This is the cushion between a rigid Y-shaped spine and the wearer's upper back, on an unpowered lifting suit.

Heights run up the spine's face from a datum on its centreline.
- The face is 56 mm wide up to 70 mm, 103 mm wide at 156 mm, and 184 mm wide across the branches at 207 mm. It forks at 194 mm, and the gap is 86 mm wide at 208 mm. At 251 mm each branch ends, 76 to 96 mm from the centreline.
- From 0 to 62 mm the face bends 10° toward the wearer, at a radius of about 355 mm; above that it is straight.
- Hook tape, 25 mm wide from 0 to 95 mm, and a cloth backing take up the first 3 mm in front of the face. Six screw heads, 2.75 mm high, stand on the branches between 204 and 242 mm, and fourteen more, 2.2 mm high, on the face between 83 and 213 mm.
- A cloth cover goes over the front, and tape binds the edge.
- Worst push from the back: 1,050 N, in a lift from a deep stoop. Keep it at or under 45 kPa.
- Sweat, daily wear.
- 2,000 a year.

The pressure limit sets the area: 1,050 N at 45 kPa needs 233 cm². The spine's trunk is too narrow for that, so the pad follows the fork and runs up both branches to their ends. It is 90 mm wide at the bottom, narrows to 70 mm, and spreads to 202 mm across the tips. That gives about 256 cm², or 41 kPa if all of it is backed.

Only about 200 cm² lies on the face, and the rest overhangs it by up to 17 mm. With nothing but cloth behind the overhang, that would make 52.5 kPa, 7.5 over the limit. So a 2 mm PET sheet of the foam's full outline, punched along its edge for the binding's stitches, goes between backing and foam. It weighs about 70 g and is asked of the backing's designer. The foam is drawn 2 mm further from the face to make room for it. Backing and cover take the foam's outline, and the binding's designer is asked for a tape that spans 2 mm more.

The sheet is worst off at the pad's lower corners, 32.5 mm out from the tape. There 41 kPa stress it to about 33 MPa, and PET yields at about 55. Its edge gives by about 3 mm, so those corners bear less than the middle; of the 256 cm², over 20 are to spare for that.

At the tips it reaches 5 mm past each branch's outer edge and 4 mm past the inner one, so the back meets foam before metal. Lower on the branches, between about 190 and 230 mm, it still covers the metal, by about 3 mm at the outer edge and 2 mm at the inner one where it is closest. That sets the outline's corner at 202 mm, which lies 95 mm from the centreline, and the fork's corner at 208 mm, which lies 42 mm from it. With these at 86 and 50 mm, the metal would show past the foam by up to 5 mm at both edges. The backing is punched round the six higher screw heads, but the tape reaches none of the twenty. Under load the pad can settle there by up to 2 mm, and heads would press up to 2.2 mm into the foam. The PET sheet bridges them, so the foam needs no holes.

It is 12 mm foam of even thickness, cut flat on a steel-rule die. The 10° bend is gentle enough for the foam to be laid round it without forming. The PET sheet is bent warm to the same curve, as a flat one could pull the pad's lower end off the tape. The program leaves the lowest 13 mm straight, which is only 0.2 mm off the face. All corners are rounded, so the binding can follow the edge.

CAD program (build123d, mm):

```python
"""Back pad foam. x runs up the pad from its lower end, and z toward the wearer; the origin lies in the middle of the foam, 11 in front of the spine's face.
The heights below count from the spine's foot, 322 under the pad's lower end. The values for belt, straps and pouch don't shape the foam."""

import math
from build123d import *

LUMBAR_H, LUMBAR_R, BACK_LEAN = 180, 300, 6  # the spine leans back above its lower end, the paddle
CHEST_H, CHEST_R, HUB_LEAN = 345, 380, 9  # hub and branches lean forward
RIB_DEPTH, PADDLE_DEPTH = 22, 16  # the depth of the spine's ribs at the hub, where it forks, and at the paddle
BACKING_T, BACKING_H = 1.5, 43  # the closing sheet and the height of its lower end
SHOE_R = 20
WEB_T = 1.5
CLOTH_T = 1
FOAM_T = 12
BACK_SHEET_T = 2  # a PET sheet of the foam's outline, between backing and foam, carries the foam where it overhangs the spine
LAP_GAP = 0.1
EYE_R, EYE_DIVE = 2, 50  # a strap's loop round a bar, and how steeply it returns to the strap
BAR_IN = 1.3  # how far a bar reaches past the start of the loop's turn
BIND_T = 0.5
HEM = 15  # the folded end that keeps a tail from running out of its lock or buckle
TAPE_T = 2
BACK_PAD_H = 322
BACK_PAD_HEM = 13
BACK_PAD_EDGE = [(0, 45, 6), (42, 42, 80), (75, 33, 30), (99, 46, 30), (120, 54, 30), (150, 53, 30), (202, 95, 30), (251, 101, 7), (251, 72, 7), (208, 42, 10)]  # along the pad, half width, corner radius; it covers both edges of the branches
BELT_H, BELT_W, BELT_T = 85, 82, 2
BELT_BACK, BELT_TURN = 56, 25  # the belt's first straight and bend
BELT_WAY = [(72.5, 90 - BELT_TURN, 70), (31, 50, 79), (22, 40, 79)]  # straight, bend, radius: from there round to the front
BELT_GAP = 126  # between its front ends, which meet at a girth of 750
STIFFENER_T = 1.5
LOCK_BAR = 4
POUCH_X, POUCH_OUT, POUCH_BACK, POUCH_H, POUCH_R = (72, 169), 34, 22, 58, 1.5  # its ends, and how far its front and its back corner lie from the belt's front
POUCH_SEAM, POUCH_STEP = 18, (101, 11)  # it lies on so many degrees of the belt's last bend, then steps out


def sin(degrees):
    return math.sin(math.radians(degrees))


def cos(degrees):
    return math.cos(math.radians(degrees))


def tan(degrees):
    return math.tan(math.radians(degrees))


def both_sides(left):
    """The corners of a strip's outline that is symmetric about its middle line."""
    return [*((x, -y, r) for x, y, r in left), *reversed(left)]


def rounded(corners, close=True):
    """A wire through corners (x, y, radius), each rounded."""
    points, edges, ends = [Vector(x, y) for x, y, _ in corners], [], []
    for k, (here, (_, _, radius)) in enumerate(zip(points, corners)):
        back, ahead = (points[k - 1] - here).normalized(), (points[(k + 1) % len(points)] - here).normalized()
        half = back.get_angle(ahead) / 2
        reach = radius / tan(half) if radius else 0
        ends.append((here + back * reach, here + (back + ahead).normalized() * (radius / sin(half) - radius) if radius else None, here + ahead * reach))
    for k, (first, middle, last) in enumerate(ends):
        if (k or close) and (first - ends[k - 1][2]).length > 1e-6:
            edges.append(Edge.make_line(ends[k - 1][2], first))
        if middle is not None:
            edges.append(Edge.make_three_point_arc(first, middle, last))
    return Wire(edges)


def looking_up(wire):
    face = Face(wire)
    return face if face.normal_at().Z > 0 else -face


def outline(corners):
    """A face, looking up, within rounded corners."""
    return looking_up(rounded(corners))


def frame(origin, along, normal):
    return Location(Plane(origin, x_dir=along, z_dir=normal))


class Route:
    """The way of a strip of cloth, in straights and bends. At each place x runs along the strip's middle and z is its normal; a positive bend turns toward z."""

    def __init__(self, start, thick, width):
        self.start, self.here, self.thick, self.width = start, start, thick, width
        self.length, self.moves, self.bends, self.flats, self.shape = 0, [], [], [], None

    def allowance(self, angle, radius):
        return math.radians(abs(angle)) * (radius + self.thick / 2)

    def through(self, angle, radius, skew):
        """From the start of a bend to its end; a skew bend is a piece of a helix."""
        centre = math.copysign(radius + self.thick / 2, angle)
        return Rot(Z=skew) * Pos(0, -self.allowance(angle, radius) * tan(skew), centre) * Rot(Y=-angle) * Pos(Z=-centre) * Rot(Z=-skew)

    def run(self, length):
        self.moves.append((length,))
        self.flats.append(self.here)
        self.here, self.length = self.here * Pos(X=length), self.length + length
        return self

    def bend(self, angle, radius, skew=0):
        self.moves.append((angle, radius, skew))
        self.bends.append((self.here, self.length, angle, radius, skew))
        self.here, self.length = self.here * self.through(angle, radius, skew), self.length + self.allowance(angle, radius) / cos(skew)
        return self

    def follow(self, way):
        for straight, *bend in way:
            self.run(straight).bend(*bend)
        return self

    def until(self, plane, after=Location()):
        """Runs straight until the strip's middle lies in the plane, or will do so after a further move."""
        return self.run((plane.origin - (self.here * after).position).dot(plane.z_dir) / Plane(self.here).x_dir.dot(plane.z_dir))

    def onto(self, plane, radius):
        """Runs straight, then bends so as to lie in the plane, facing its way."""
        now = Plane(self.here)
        x, y, z = (plane.z_dir.dot(v) for v in (now.x_dir, now.y_dir, now.z_dir))
        skew = round(math.degrees(math.atan(y / x)), 6)
        angle = math.degrees(math.atan2(-x * cos(skew) - y * sin(skew), z))
        return self.until(plane, self.through(angle, radius, skew)).bend(angle, radius, skew)

    def eye(self, bar, lap, way=1):
        """Turns back round a bar of that width, on the side of z or (way -1) the other, and laps onto itself."""
        onto = Plane(self.here * Pos(Z=way * (self.thick + LAP_GAP)) * Rot(Y=180))
        self.bend(way * 180, max(EYE_R, self.thick)).run(bar).bend(way * EYE_DIVE, self.thick)
        return self.onto(onto, self.thick).run(lap)

    def hem(self, way=-1):
        """Folds the end back and stitches it down."""
        return self.eye(LOCK_BAR - BAR_IN, HEM, way)

    def back_round(self, bend):
        """As a tail that lies on its own strap, runs back to one of the strap's bends and follows it."""
        place, _, angle, radius, skew = bend
        self.until(Plane(place * self.through(angle, radius, skew) * Rot(Z=skew) * Rot(Y=90)))
        return self.bend(-angle, radius - math.copysign(self.thick + LAP_GAP, angle), -skew)

    def turned(self):
        """The same strip from its other end, to be carried on past its start."""
        other = Route(self.here * Rot(Z=180), self.thick, self.width)
        for move in reversed(self.moves):
            other.run(*move) if len(move) == 1 else other.bend(*move)
        return other

    def layer(self, under, thick, width=None):
        """A further layer along the same way, whose nearer face lies so far from this one's middle."""
        off = under + math.copysign(thick / 2, under)
        other = Route(self.start * Pos(Z=off), thick, width or self.width)
        for move in self.moves:
            other.run(*move) if len(move) == 1 else other.bend(move[0], move[1] + (self.thick - thick) / 2 - math.copysign(1, move[0]) * off, move[2])
        return other

    def cut(self, corners):
        """Gives the strip an outline of its own in the flat."""
        self.shape = corners
        return self

    def nosed(self, first, last):
        """Rounds the strip's first and last end."""
        half = self.width / 2
        return self.cut([(0, -half, first), (self.length, -half, last), (self.length, half, last), (0, half, first)])

    def blank(self):
        """The corners (x, y, radius) of the flat blank."""
        return self.shape or [(x, y * self.width / 2, 0) for x, y in ((0, -1), (self.length, -1), (self.length, 1), (0, 1))]


def folded(route, side=1, grow=0, faces=None):
    """The flat blank folded along its route from the origin: each flat is extruded, each bend revolved or lofted. Side -1 gives its mirror image.
    The blank may be grown all round, and its two faces may lie at other heights over the route."""
    blank, home = outline(route.blank()), route.start.inverse()
    if grow:
        blank = Face(blank.outer_wire().offset_2d(grow))
    low, high = blank.bounding_box().min.Y - 0.1, blank.bounding_box().max.Y + 0.1
    under, over = faces or (-route.thick / 2, route.thick / 2)

    def crease(at, skew):
        return [Vector(at - y * tan(skew), y) for y in (low, high)]

    def section(place, at, skew):
        a, b = (v.center() for v in blank.intersect(Edge.make_line(*crease(at, skew))).vertices().sort_by(Axis.Y))
        return home * place * Pos(X=-at) * Face(Wire.make_polygon([end + Vector(0, 0, z) for end, z in ((a, under), (b, under), (b, over), (a, over))]))

    with BuildPart() as strip:
        behind = crease(-1, 0)
        for place, at, angle, radius, skew in [*route.bends, (route.here, route.length, 0, 0, 0)]:
            with BuildSketch(home * place * Pos(-at, 0, under)) as flat:
                add(blank)
                Polygon(behind[0], *crease(at + (not angle), skew), behind[1], align=None, mode=Mode.INTERSECT)
            extrude(flat.sketch, over - under)
            if angle:
                span, steps = route.allowance(angle, radius) / cos(skew), max(4, round(abs(angle) / 4), round(radius / 40))
                behind = crease(at + span, skew)
                first, last = section(place, at, skew), section(place * route.through(angle, radius, skew), at + span, skew)
                if skew or abs(first.area - last.area) > 1e-4:
                    loft([section(place * route.through(angle * k / steps, radius, skew), at + span * k / steps, skew) for k in range(steps + 1)])
                else:
                    centre = Plane(home * place * Pos(Z=math.copysign(radius + route.thick / 2, angle)))
                    revolve(first, Axis(centre.origin, centre.y_dir * -math.copysign(1, angle)), abs(angle))
    return strip.part if side > 0 else mirror(strip.part, Plane.XZ)


CHEST_Y = -(CHEST_H - LUMBAR_H) * tan(BACK_LEAN)


def on_hub(x, height):
    """A place on the rear face of the hub and branches: y runs up the plate, z out behind."""
    return frame((x, CHEST_Y + (height - CHEST_H) * tan(HUB_LEAN), height), (1, 0, 0), (0, -cos(HUB_LEAN), sin(HUB_LEAN)))


def spine_curve(paddle, hub, low=-40, high=640):
    """Corners (y, height, radius) of the plate's side view, so far in front of its rear face at the paddle and at the hub."""
    kink, turn = -BACK_LEAN / 2, (HUB_LEAN - BACK_LEAN) / 2
    lumbar, chest = paddle / cos(BACK_LEAN / 2), hub / cos((HUB_LEAN + BACK_LEAN) / 2)
    return [(paddle, low, 0), (lumbar * cos(kink), LUMBAR_H - lumbar * sin(kink), LUMBAR_R + paddle), (CHEST_Y + chest * cos(turn), CHEST_H - chest * sin(turn), CHEST_R - hub), (on_hub(0, high).position.Y + hub / cos(HUB_LEAN), high, 0)]


CREST = spine_curve(PADDLE_DEPTH, RIB_DEPTH)
CREST_WAIST = Vector(CREST[2][:2]) - Vector(CREST[1][:2])
CREST_LEAN = math.degrees(math.atan2(-CREST_WAIST.X, CREST_WAIST.Y))
PADDLE_BOX = PADDLE_DEPTH + BACKING_T
LUMBAR_RUN, CHEST_RUN = CREST[1][2] * tan(CREST_LEAN / 2), CREST[2][2] * tan((HUB_LEAN + CREST_LEAN) / 2)
crest = Route(frame((0, PADDLE_DEPTH, BACKING_H), (0, 0, 1), (0, 1, 0)), 0, 0)
crest.follow([(CREST[1][1] - LUMBAR_RUN - BACKING_H, -CREST_LEAN, CREST[1][2]), (CREST_WAIST.length - LUMBAR_RUN - CHEST_RUN, HUB_LEAN + CREST_LEAN, CREST[2][2])])
CHEST_END = crest.here
FRONT_END = Plane.YZ.offset(BELT_GAP / 2)
BELT_MIDDLE = frame((0, PADDLE_BOX + BELT_T / 2, BELT_H), (1, 0, 0), (0, 1, 0))
BELT_ROUND = [(BELT_BACK, BELT_TURN, SHOE_R + BIND_T + STIFFENER_T), *BELT_WAY]
belt_side = Route(BELT_MIDDLE, BELT_T, BELT_W).follow(BELT_ROUND).until(FRONT_END)


def up_the_back(length):
    """A way along the ribs' crests, up from the back pad's lower end."""
    way = Route(CHEST_END * Rot(Z=180), 0, 0).bend(math.degrees((CHEST_END.position.Z - BACK_PAD_H - BACK_PAD_HEM) / CREST[2][2]), CREST[2][2]).run(BACK_PAD_HEM).turned()
    return way.run(length - way.length)


back_way = up_the_back(max(BACK_PAD_EDGE)[0])
back_backing = back_way.layer(BACKING_T + TAPE_T, CLOTH_T)
back_foam = back_way.layer(BACKING_T + TAPE_T + CLOTH_T + BACK_SHEET_T, FOAM_T)
back_cover = back_way.layer(BACKING_T + TAPE_T + CLOTH_T + BACK_SHEET_T + FOAM_T, CLOTH_T)
FRONT_Y = belt_side.here.position.Y
pouch = Route(belt_side.flats[3] * Pos(Z=-(BELT_T + CLOTH_T) / 2 - WEB_T) * Rot(X=180), CLOTH_T, POUCH_H).run(BELT_WAY[-1][0]).bend(-POUCH_SEAM, BELT_WAY[-1][2] + BELT_T + WEB_T)
for x, y, normal in ((POUCH_STEP[0], 0, (1, 0, 0)), (0, POUCH_STEP[1], (0, 1, 0)), (POUCH_X[0], 0, (1, 0, 0)), (0, POUCH_OUT, (0, -1, 0)), (POUCH_X[1], 0, (-1, 0, 0)), (0, -POUCH_BACK, (0, 1, 0))):
    pouch.onto(Plane((x, FRONT_Y + y, 0), z_dir=normal), POUCH_R)
pouch.onto(Plane(pouch.start * Pos(Z=CLOTH_T + LAP_GAP)), POUCH_R).run(HEM)
for layer in (back_backing, back_foam, back_cover):
    layer.cut(both_sides([(along * layer.length / back_way.length, half, r) for along, half, r in BACK_PAD_EDGE]))

result = folded(back_foam)
```
